A small humanoid hangs on a bench stand, and this part is the stand's spine on the bench. Positions are from the post's centre.

1. The post is 30 × 30 mm and stands on top. Its core has an M6 thread, 22 mm deep, opening downward.
2. The robot, 6 to 7.5 kg, hangs with its legs 90 mm in front of the post and its soles at bench level. The part passes between the feet. They hang with their toes turned out, the right by 11° and the left by 6°, so that their heels come to 19.3 and 23.5 mm from the part's middle.
3. Two cross bars butt against its sides at the post. Angles clamp them by M6 screws 33 and 53 mm behind the post, in positions that the fitter can adjust.
4. A pull of 20 N forward or back, 700 mm up, must not tip the stand.
5. The underside lies flat on the bench, which offers 600 mm of depth.
6. Ten a year.

The tipping pull makes 20 × 0.7 = 14 N m. A 6 kg robot's 59 N resists it from where it hangs: with the front end 260 mm ahead of the legs that gives 15 N m, and with the back end 240 mm behind them 14 N m; the stand's own weight adds to both. That sets a length of 500 mm, with the post 350 mm from the front end.

Stock 30 × 30 mm slotted profile in 6063-T6 passes between the heels with 4.3 mm to spare on the right and 8.5 mm on the left. Its two slots face sideways and take the angles' nuts anywhere along the bar, so the only machining besides sawing is for the post.

There a 6.6 mm hole goes right through. From below, an 11 mm hole opens the outer wall, so that an M6 × 40 screw's head sits on the chamber's floor, 8 mm up and clear of the bench. The screw crosses 22 mm of bar and has 18 mm left in the post. A 7.5 kg robot's 74 × 0.09 = 6.7 N m adds about 450 N to that screw. The 20 N pull forward, 670 mm above the bar, makes another 13.4 N m and 890 N, so about 1.3 kN in all. Tightened to 6 N m, the screw clamps with about 5 kN, and the joint stays shut.

CAD program (build123d, mm):

```python
"""Stand long bar. z = 0 is its front end, and z runs backward along it, with the post's centre at z = 350; +y points down, to the bench."""

from build123d import *

CLEAR = {2: 2.4, 2.5: 2.9, 3: 3.4, 4: 4.5, 6: 6.6}  # ISO 273, medium
PROFILE, SLOT_W, SLOT_LIP, SLOT_ROOM, SLOT_DEPTH, CHAMBER_DEPTH, CORE_D = 30, 8.2, 2.2, 16.5, 9, 8, 5
POST_Y = 90
BAR_FRONT = 260
BAR_L = 500


def holes(d, *points):
    with BuildSketch() as circles:
        with Locations(*points):
            Circle(d / 2)
    return circles.sketch


def profile_outline():
    """Corners of the profile's outside, with a T-slot toward +x and -x."""
    h, lip, floor = PROFILE / 2, PROFILE / 2 - SLOT_LIP, PROFILE / 2 - SLOT_DEPTH
    quarter = [(floor, 4.5), (floor + 4, SLOT_ROOM / 2), (lip, SLOT_ROOM / 2), (lip, SLOT_W / 2), (h, SLOT_W / 2), (h, h - 1), (h - 1, h)]
    half = [*((x, -y) for x, y in reversed(quarter)), *quarter]
    return [*half, *((-x, -y) for x, y in half)]


def profile_chambers():
    floor, roof = PROFILE / 2 - CHAMBER_DEPTH, PROFILE / 2 - 2
    chamber = [(5.5, floor), (11.5, roof), (-11.5, roof), (-5.5, floor)]
    return [chamber, [(-x, -y) for x, y in chamber]]


def profile_section():
    with BuildSketch() as section:
        Polygon(*profile_outline(), align=None)
        for chamber in profile_chambers():
            Polygon(*chamber, align=None, mode=Mode.SUBTRACT)
        Circle(CORE_D / 2, mode=Mode.SUBTRACT)
    return section.sketch


POST_AT, POST_HEAD_HOLE = BAR_FRONT + POST_Y, 11

with BuildPart() as part:
    extrude(profile_section(), amount=BAR_L)
    extrude(Plane.XZ * holes(CLEAR[6], (0, POST_AT)), amount=PROFILE, both=True, mode=Mode.SUBTRACT)
    extrude(Plane.XZ.offset(CHAMBER_DEPTH - PROFILE / 2) * holes(POST_HEAD_HOLE, (0, POST_AT)), amount=-CHAMBER_DEPTH, mode=Mode.SUBTRACT)

result = part.part
```
